- The top half of a two-blade drone hub. Two folding blades lie between it and a lower plate.
- Datum: the rotor's axis; x through both blade pivots.
- At the centre it lies on a 16 mm steel post with an M6 thread in its top.
- At x = ±55 it lies on steel sleeves, 12 mm across and 18 long. M8 bolts pass down through them into the lower plate. Round each sleeve, a plastic washer of 36 mm diameter needs backing over most of its face.
- The blades swing past underneath.
- Each blade pulls outward with 4.6 kN at full speed, shared with the lower plate.
- Nothing may stand above its top face.
- It spins in spray at up to 2,600 rpm, and must be balanced.
- 4,800 a year.

The two blades pull in opposite directions, so this plate is mainly a tie with 2.3 kN in it. Beside a pivot hole about 170 mm² of metal remains, which is 14 MPa. Strength doesn't set the thickness; the flush bolts do. An M8 countersink goes 4.85 mm deep, and in 7.94 mm plate about 3 mm is left under it. Thinner plate would bring the cone close to a knife edge.

I choose 7075-T6, so that the countersinks don't yield under the bolts' preload and the plate stays flat.

The outline is symmetrical about both axes, which keeps the balance. Its ends are about 33 mm wide, which backs nearly all of each washer. It narrows between pivot and centre, where nothing needs covering, and widens again over the post. It is cut by laser; the three holes are then drilled and countersunk in a jig, so that the pivots sit at equal distances. Tumbling takes off the sharp edges, and anodising guards against the spray.

The holes are 8.2 mm at x = ±55, countersunk to 17.9 mm, and 6.6 mm at the centre, countersunk to 13.4 mm. In plain holes the M8 heads would stand nearly 5 mm above the top face, where nothing may.

CAD program (FreeCAD, mm):

```python
"""Upper clamp."""

import math
import FreeCAD as App
import Part
from FreeCAD import Vector

BLADE_PIVOT = 55
UPPER_CLAMP = 7.94
CLEARANCE = {3: 3.4, 4: 4.5, 5: 5.5, 6: 6.6, 8: 9}


def outline(*corners):
    """A face through corners (x, y, radius)."""
    points = [Vector(x, y, 0) for x, y, radius in corners]
    arcs = []
    for i, corner in enumerate(points):
        radius = corners[i][2]
        back = (points[i - 1] - corner).normalize()
        ahead = (points[(i + 1) % len(points)] - corner).normalize()
        half = back.getAngle(ahead) / 2
        reach = radius / math.tan(half)
        middle = corner + (back + ahead).normalize() * (radius / math.sin(half) - radius)
        arcs.append((corner + back * reach, middle, corner + ahead * reach))
    edges = []
    for i, arc in enumerate(arcs):
        edges.append(Part.LineSegment(arcs[i - 1][2], arc[0]).toShape())
        edges.append(Part.Arc(*arc).toShape())
    return Part.Face(Part.Wire(edges))


def both_sides(corners):
    """Corners on +x, and their mirror images."""
    return [*corners, *((-c[0], *c[1:]) for c in reversed(corners) if c[0])]


def drill(shape, holes):
    """Countersunk holes (x, y, d, countersink) from the top through the clamp."""
    bits = []
    for x, y, d, countersink in holes:
        depth = (countersink - d) / 2
        bits.append(Part.makeCylinder(d / 2, UPPER_CLAMP + 1, Vector(x, y, -1)))
        bits.append(Part.makeCone(d / 2, countersink / 2, depth, Vector(x, y, UPPER_CLAMP - depth)))
    return shape.cut(bits)


def clamp_outline(waist):
    end = BLADE_PIVOT + 17
    return outline(*both_sides([(17, waist, 20), (36, 14.5, 30), (end, 18, 16), (end, -18, 16), (36, -14.5, 30), (17, -waist, 20)]))


PIVOT_PLACES = [(-BLADE_PIVOT, 0), (BLADE_PIVOT, 0)]
UPPER_CLAMP_HOLES = [*((u, v, 8.2, 17.9) for u, v in PIVOT_PLACES), (0, 0, CLEARANCE[6], 13.4)]
face = clamp_outline(21)

flat = face.extrude(Vector(0, 0, UPPER_CLAMP))
flat = drill(flat, UPPER_CLAMP_HOLES).removeSplitter()

result = flat
Part.show(result)
```
